Cover for a robot's bent arm: the half that lies toward the robot's right, on both arms, so 300 a year. The other half meets it on the upright plane through the arm's centreline, and the joint must vanish under paint. It carries nothing but itself.

Inside runs a 19 mm steel tube: down the upper arm, round a 45 mm elbow, then forward with its axis 952 mm above the floor. At the top, 1,144 mm up, an oval plug 57.7 mm wide and 63.7 deep centres the cover on the tube. At the wrist, 235 mm ahead of the upper arm, the hand's oval spigot enters 16 mm deep; it is 35.5 wide and 31.5 high. Strips 18 mm wide lie behind the joint in the crook and at the elbow.

We have no glass-fibre lay-up.

Formed ABS sheet gives a thin painted skin from a simple raised tool, and 300 a year is a sensible number for it.

Splitting the arm on its plane of symmetry makes the elbow easy: the bend lies in the parting plane, and the rounded section falls away from it everywhere, so the shell lifts off the tool.

Outside, the arm is 64 x 70 mm at the top and 42 x 38 at the wrist. With the 3 mm wall this leaves 0.15 mm of bond line round the plug and 0.25 mm round the hand's spigot.

The trimmed edge stands 0.075 mm back from the middle plane, half a bond line. The halves are bonded to each other over the strips, then filled, sanded and painted as one. Because the section is symmetrical, the same shell serves the left and the right arm.

The model, in build123d:

```python
"""Arm shell B."""

import functools
import math
from build123d import *

GLUE = 0.15  # bond line
SEAM = GLUE / 2  # how far a shell's trimmed edge stands back from a joint
FOREARM_Z = 952
ELBOW_R = 45
ARM_WALL, ARM_TOP, WRIST_Y = 3, 1144, -235
ARM = [(-14, 32, 35), (0, 32, 35), (80, 32, 34), (147, 31, 33), (218, 31, 32), (290, 28, 28), (340, 24, 24), (386, 21, 19), (424, 21, 19)]  # (run from the top, half width, half depth)


def through(rows, count):
    """Rows at even steps, on curves that pass through the given ones and never overshoot them."""
    steps = [math.hypot(b[0] - a[0], max(abs(v - u) for u, v in zip(a[1:4], b[1:4]))) for a, b in zip(rows, rows[1:])]
    rates = [[(v - u) / h for u, v in zip(a, b)] for a, b, h in zip(rows, rows[1:], steps)]
    slopes = [rates[0], *([2 * p * q / (p + q) if p * q > 0 else 0 for p, q in zip(a, b)] for a, b in zip(rates, rates[1:])), rates[-1]]
    out = []
    for i in range(count):
        s, k = i * sum(steps) / (count - 1), 0
        while k < len(steps) - 1 and s > steps[k]:
            s, k = s - steps[k], k + 1
        t, h = s / steps[k], steps[k]
        out.append([(1 + 2 * t) * (1 - t) ** 2 * a + t * (1 - t) ** 2 * h * p + t * t * (3 - 2 * t) * b + t * t * (t - 1) * h * q
                    for a, b, p, q in zip(rows[k], rows[k + 1], slopes[k], slopes[k + 1])])
    return out


def lofted(rings, inset=0):
    """A smooth solid through rings of points, its surface moved inward by inset. The end rings stay flat."""
    last = len(rings) - 1
    if inset:
        inward = lambda i, k: (rings[min(i + 1, last)][k] - rings[max(i - 1, 0)][k]).cross(rings[i][(k + 1) % len(rings[i])] - rings[i][k - 1]).normalized()
        moved = [[p + inward(i, k) * inset for k, p in enumerate(ring)] for i, ring in enumerate(rings)]
        for i in (0, last):
            a, b, c = rings[i][:: len(rings[i]) // 3][:3]
            normal = (b - a).cross(c - a).normalized()
            level = sum(p.dot(normal) for p in moved[i]) / len(moved[i])
            moved[i] = [p + normal * (level - p.dot(normal)) for p in moved[i]]
        rings = moved
    return Solid.make_loft([Wire([Edge.make_spline(ring, periodic=True, parameters=list(range(len(ring) + 1)))]) for ring in rings])


def slab(x=(-600, 600), y=(-600, 600), z=(-600, 1800)):
    """The room between the given bounds."""
    lows, highs = zip(sorted(x), sorted(y), sorted(z))
    return Solid.make_box(*(b - a for a, b in zip(lows, highs)), Plane(lows))


def arm_ring(run, half_width, half_depth):
    """Points round the arm, so far down its centre line: down the upper arm, round the elbow, then forward."""
    upper = ARM_TOP - FOREARM_Z - ELBOW_R
    turn = min(max(run - upper, 0) / ELBOW_R, math.pi / 2)
    beyond = max(run - upper - ELBOW_R * math.pi / 2, 0)
    centre = Vector(0, ELBOW_R * (math.cos(turn) - 1) - beyond, ARM_TOP - min(run, upper) - ELBOW_R * math.sin(turn))
    outward = Vector(0, math.cos(turn), -math.sin(turn))
    return [centre + Vector(half_width * math.sin(a), 0, 0) + outward * half_depth * math.cos(a) for a in ((k + 0.5) * math.tau / 16 for k in range(16))]


@functools.cache
def arm_body(inset):
    return lofted([arm_ring(*row) for row in through(ARM, 44)], inset)


side = -1

with BuildPart() as arm:
    add(arm_body(0))
    add(slab(x=(side * SEAM, side * 100), y=(WRIST_Y + SEAM, 100), z=(0, ARM_TOP)), mode=Mode.INTERSECT)
    add(arm_body(ARM_WALL), mode=Mode.SUBTRACT)

result = arm.part
```
